The cap closes the head of a small folding quadcopter and covers its flight board. Datum: centre of the cap's lower rim, z up; four arms lie on the diagonals.

- A floor plate sits inside the rim: eight-sided, 54.0 mm across flats, 57.2 across diagonals, 1.1 thick.
- The arms are 13 mm wide. They swing from level to 88.5° down about axes 20.5 mm out and 5.7 up, and their backs sweep a 14 mm radius.
- Flight board: 34 mm square, top at z 27.5; screws and aerial reach z 30.4.
- Four frame posts, 23 mm out on the flat sides, end at z 15.2. Each has a 1.9 mm hole from below, with a head seat at z 5.7.
- A knocked arm pulls with about 60 N at one post.
- Propeller tips pass 39 mm from the centre.
- Dry outdoor use; 40,000 a year.

The cap must cover the board, let four arms swing and hold down the frame. I mould it in ABS with a 1.1 mm wall. Everything opens downward, so one core forms the inside and the arm notches without slides.

The eight-sided skirt follows the floor plate with 0.2 mm of room all round. A narrower crown, 40.2 mm square, rises over the board, and its ceiling at z 31.1 clears the aerial.

An arm's back reaches z 19.7 at any angle. The notches go up to z 20.8 and are 14.8 mm wide at the rim, with their edges rounded by 0.5 mm.

Four bosses come down on to the frame posts. A 1.7 x 16 mm tapping screw from below bites 6.5 mm into each, in a 7.3 mm deep pilot. At 60 N the thread sees about 1.7 MPa of shear. A rib ties each boss to the skirt.

The model, in build123d:

```python
"""Cap. Heights count from the ground under the craft's feet; the lower rim, z 0 in the brief, lies at 148.3."""

import functools
import math
from build123d import *

WALL = 1.1
RIB = 1.0
DRAFT, RIB_DRAFT = 1.0, 0.6
GAP = 0.1  # added to each side of the bosses' ribs; also a tolerance in picking edges
PILOT = 1.35
BOSS_D = 3.8
CROWN_Z, SHOULDER_Z, NOTCH_Z, SKIRT_Z = 180.5, 171.9, 169.1, 148.3
CAP_W, CAP_DIAGONAL, CAP_CORNER, CAP_EDGE = 56.6, 59.8, 3, 2.2
CROWN_W, CROWN_CORNER, CROWN_DRAFT, CROWN_EDGE, CROWN_BLEND = 40.2, 10.5, 4, 2.2, 2.4
NOTCH_W, NOTCH_CORNER, NOTCH_EDGE = 14.8, 2, 0.5
CAP_SCREW_R, CAP_BOSS_Z = 23, 163.5
FLOOR_REACH = 23
LOW = (Align.CENTER, Align.CENTER, Align.MIN)
CUT = Mode.SUBTRACT


def both(half):
    return (-half, half)


def slope(height, angle):
    return height * math.tan(math.radians(angle))


def drafted(outline, z0, z1, draft=RIB_DRAFT, mode=Mode.ADD):
    """Extrudes a sketch from z0 to z1, up or down, narrowing by the draft."""
    prism = Solid.extrude(outline.face().translate((0, 0, z0)), Vector(0, 0, z1 - z0))
    sides = [face for face in prism.faces() if abs(face.normal_at().Z) < 0.5]
    add(prism.draft(sides, Plane((0, 0, z0), z_dir=(0, 0, z1 - z0)), draft), mode=mode)


def rib(x, y, z0, z1, mode=Mode.ADD, corner=0, draft=RIB_DRAFT):
    """A drafted rib, pad or pocket between the limits x and y, with its root on z0."""
    with BuildSketch() as outline:
        with Locations((sum(x) / 2, sum(y) / 2)):
            Rectangle(abs(x[1] - x[0]), abs(y[1] - y[0]))
        if corner:
            fillet(outline.vertices(), corner)
    drafted(outline.sketch, z0, z1, draft, mode)


def post(d, z0, z1, mode=Mode.ADD, draft=RIB_DRAFT):
    """A drafted boss or cored hole that is d across at its tip, z1."""
    root = d / 2 + slope(abs(z1 - z0), draft)
    with Locations((0, 0, min(z0, z1))):
        Cone(*((root, d / 2) if z1 > z0 else (d / 2, root)), abs(z1 - z0), align=LOW, mode=mode)


def pilot(z0, z1, d=PILOT):
    """A cored hole for a tapping screw, d across at half its depth, with a lead-in."""
    post(d - slope(abs(z1 - z0), RIB_DRAFT), z0, z1, CUT)
    post(d - 0.2, z0, z0 + math.copysign(0.4, z1 - z0), CUT, 45)


def octagon(flats, diagonal, corner):
    with BuildSketch() as outline:
        Rectangle(flats, flats)
        Rectangle(diagonal, diagonal, rotation=45, mode=Mode.INTERSECT)
        fillet(outline.vertices(), corner)
    return outline.sketch


def rounded(width, corner, inset=0.0, depth=None):
    with BuildSketch() as outline:
        RectangleRounded(width - 2 * inset, (depth or width) - 2 * inset, corner - inset)
    return outline.sketch


def diagonals():
    return PolarLocations(0, 4, 45)


@functools.cache
def cap_body(inset=0.0):
    shoulder = SHOULDER_Z - inset
    with BuildPart() as body:
        drafted(octagon(CAP_W - 2 * inset, CAP_DIAGONAL - 2 * inset, CAP_CORNER - inset), SKIRT_Z, shoulder, DRAFT)
        fillet(body.edges().group_by(Axis.Z)[-1], CAP_EDGE - inset)
        drafted(rounded(CROWN_W, CROWN_CORNER, inset), shoulder, CROWN_Z - inset, CROWN_DRAFT)
        fillet(body.edges().group_by(Axis.Z)[-1], CROWN_EDGE - inset)
        ledge = body.faces().filter_by(Plane.XY).sort_by(Axis.Z)[1]
        fillet(ledge.inner_wires()[0].edges(), CROWN_BLEND + inset)
    return body.part


def cap_notch():
    with BuildPart() as notch:
        rib((FLOOR_REACH, CAP_DIAGONAL), both(NOTCH_W / 2), SKIRT_Z, NOTCH_Z)
        fillet(notch.edges().group_by(Axis.Z)[-1].filter_by(Axis.X), NOTCH_CORNER)
    return notch.part


@functools.cache
def make_cap():
    with BuildPart() as cap:
        add(cap_body())
        add(cap_body(WALL), mode=CUT)
        with diagonals():
            add(cap_notch(), mode=CUT)
        outside = cap_body().shell()
        lips = [edge for edge in cap.edges(Select.LAST) if edge.center().Z > SKIRT_Z + GAP and outside.distance_to(edge @ 0.5) < GAP / 10]
        fillet(lips, NOTCH_EDGE)
        with PolarLocations(CAP_SCREW_R, 4):  # bosses, each tied to the skirt
            post(BOSS_D - 0.3, SHOULDER_Z - WALL / 2, CAP_BOSS_Z)
            rib((0, CAP_W / 2 - CAP_SCREW_R - WALL), both(RIB / 2 + GAP), SHOULDER_Z - WALL, CAP_BOSS_Z + 1)
            pilot(CAP_BOSS_Z, SHOULDER_Z - WALL)
    return cap.part


result = make_cap()
```
